An electrical cabinet in the nose of a yard cart is 790 mm wide, 500 high and 252 deep, and this piece closes one end of it. The cabinet's back, roof and floor are one folded 2 mm sheet that ends 393 mm from the middle, and at the front its roof and floor each turn in by a lip 15 mm deep. The door's foam gasket, 10 mm wide, presses on the front from 380 to 390 mm out, and must find an unbroken seat all round against rain and dust. The end never has to come off. Twenty are made a year.

The end wall must complete the frame that the gasket presses on. It is a 2 mm sheet of DC01, which folds tightly and takes powder coating well, laser-cut and bent once.

The wall covers the folded sheet's end, so its outer face is at 395 mm. Its front edge turns in by 15 mm, as deep as the lips of roof and floor, and gives a flat seat from 380.4 to 391, where the bend begins. That takes 9.6 of the gasket's 10 mm, with 1 mm to spare on the outside. The lip is 469 long. It fits between the other two lips with 0.5 mm at each end. Above and below it the wall stops 4 mm short of the front, which leaves a slot 2 mm wide and 13 high at each corner, outside the gasket, where rain would get in. The corners are welded shut, these slots too, over a copper backing bar, and ground flush, so the seat runs round without a step.

The bend has an inside radius of 2 mm, and the wall's corners are rounded by 4 to follow the folded sheet. The wall's cut edges are broken by 0.4 mm, for hands and for the coating. The lip's free edge is broken by 0.4 mm as well, on both sides, since hands pass it whenever the door is open. Left sharp, it could cut them, and would give the gasket only 0.4 mm more to bear on.

The model, in CadQuery:

```python
"""Cabinet side.

z = 0 is the wall's inner face, 393 from the cabinet's middle, and +z points outward.
The cabinet's front is toward -x, and y runs along its height from mid-height.
"""

import cadquery as cq

EDGE_BREAK = 0.4  # on cut edges that a hand meets, where the piece is too large to tumble
CABINET_H = 500
CABINET_D = 252
CABINET_T = 2
CABINET_LIP = 15

wall = (
    cq.Workplane("XY")
    .box(CABINET_D - 2 * CABINET_T, CABINET_H, CABINET_T, centered=(True, True, False))
    .edges("|Z")
    .fillet(2 * CABINET_T)
    .faces("|Z")
    .edges()
    .chamfer(EDGE_BREAK)
    .translate((CABINET_T, 0, 0))
)

front = -CABINET_D / 2
bend = front + 2 * CABINET_T  # the bend has the sheet's thickness as its inside radius
lip_end = CABINET_T - CABINET_LIP
lip = (
    cq.Workplane("XZ")
    .moveTo(0, 0)
    .lineTo(bend, 0)
    .tangentArcPoint((front + CABINET_T, -CABINET_T), relative=False)
    .lineTo(front + CABINET_T, lip_end)
    .lineTo(front, lip_end)
    .lineTo(front, -CABINET_T)
    .tangentArcPoint((bend, CABINET_T), relative=False)
    .lineTo(0, CABINET_T)
    .close()
    .extrude(CABINET_H / 2 - CABINET_LIP - 0.5, both=True)
)

side = wall.union(lip)
side = side.faces("<Z").edges("|Y").chamfer(EDGE_BREAK)  # the lip's free edge; its ends are welded

result = side
```
